A pipette's row of tips hangs from its handle by this part, must turn on it through a full circle, and comes off with a 14 mm spanner. With the handle's lower face as zero, the handle offers an M24 × 1 thread from +1.5 mm up, below it a recess of 25.9 mm, and a neighbour at +8.5 mm; the row's frame, two halves screwed together round this part, has a 16.16 mm bore with an inward rib, 14 mm inside, from −29 to −26.5 mm, and a washer pushing up with 30 N at −38.3 mm. Inside, a spring of 8.4 mm and a hexagon head of 8 mm travel up to +5.25 mm, met by a 4 mm hexagonal rod from above; outside, a sliding collar of 16.3 mm bore uncovers −7.2 mm upward for the spanner. Tip loading gives 50 N upward, or 10 N at 31.5 mm off-axis; 10,000 a year, autoclaved at 121 °C.

The part is at once a screw, a bearing and a spring housing, so it is moulded in glass-filled PPS, which is stiff and survives steam.

A flange 1.5 mm thick seats in the recess and fixes the height. The thread ends at 8 mm, 0.5 mm short of the neighbour. Below, a 16 mm neck fits the frame, and a groove 2.7 mm wide holds its 2.5 mm rib. The washer pushes the groove's lower face against the rib, which removes the play and gives friction to hold an angle.

The bore tapers from 11.1 to 10.2 mm, wide enough for the spring and the head's 9.2 mm corners, and ends in a 6 mm hole for the rod. The thinnest wall, 1.35 mm, lies at the groove. There 10 N × 31.5 mm / 145 mm³ gives only 2.2 MPa.

The hexagon is 13.8 mm across and lies where the collar uncovers it. A ring-shaped pocket in the top avoids a thick wall behind the thread.

CAD program (CadQuery, mm):

```python
"""Coupler. Carries the manifold, and screws in until its flange seats in the handle, clear of the retainer; its origin lies at the handle's lower end."""

from math import cos, radians
import cadquery as cq

DRAFT = 0.6
HANDLE_Z = 128.5
COUPLER_THREAD = 24
ROD_HOLE = 5.2
ROD_Z = 5
COUPLER_FLANGE, COUPLER_Z, COUPLER_TOP, COUPLER_AF = 25.6, 1.5, 8, 14
RAIL = 2
TOP_RAIL = 86
SWIVEL_D = 16
SWIVEL_BORE = 11.1
SWIVEL_RIB_Z = 99.5
SWIVEL_RIB = 2.5
WAVE_WASHER, SHIM = (10.2, 16, 0.2, 0.8), (10, 16, 0.2)  # bore, outside, thickness, working height; the shim is DIN 988
BUSH_FLANGE = (15.8, 1.2)
RETURN_Z = TOP_RAIL + RAIL + BUSH_FLANGE[1]
SHIM_Z = RETURN_Z + WAVE_WASHER[3]


end, groove, r = SHIM_Z + SHIM[2] - HANDLE_Z, SWIVEL_RIB_Z - HANDLE_Z, SWIVEL_D / 2

body = (
    cq.Workplane("XY")
    .circle(COUPLER_FLANGE / 2)
    .extrude(COUPLER_Z)
    .faces(">Z")
    .workplane()
    .circle(COUPLER_THREAD / 2)
    .extrude(COUPLER_TOP - COUPLER_Z)
    .faces("<Z")
    .workplane()
    .circle(r)
    .extrude(-end)
)

rib_groove = (
    cq.Workplane("XY", origin=(0, 0, groove))
    .circle(r + 1)
    .circle(6.8)
    .extrude(SWIVEL_RIB + 0.2)
)

# a hexagon for the spanner, bared by pressing the ejector
hexagon = (
    cq.Workplane("XY", origin=(0, 0, -0.5))
    .circle(r + 1)
    .polygon(6, (COUPLER_AF - 0.2) / cos(radians(30)))
    .extrude(-6.5)
)

top_groove = (
    cq.Workplane("XZ")
    .polyline([(7.4, 2.5), (9.4, 2.5), (9.6, COUPLER_TOP), (7.2, COUPLER_TOP)])
    .close()
    .revolve(360, (0, 0, 0), (0, 1, 0))
)

bore = (
    cq.Workplane("XY", origin=(0, 0, end))
    .circle(SWIVEL_BORE / 2)
    .extrude(ROD_Z + 1 - end, taper=DRAFT)
)

rod_hole = (
    cq.Workplane("XY", origin=(0, 0, ROD_Z))
    .circle((ROD_HOLE + 0.8) / 2)
    .extrude(COUPLER_TOP - ROD_Z)
)

result = body.cut(rib_groove).cut(hexagon).cut(top_groove).cut(bore).cut(rod_hole)
```
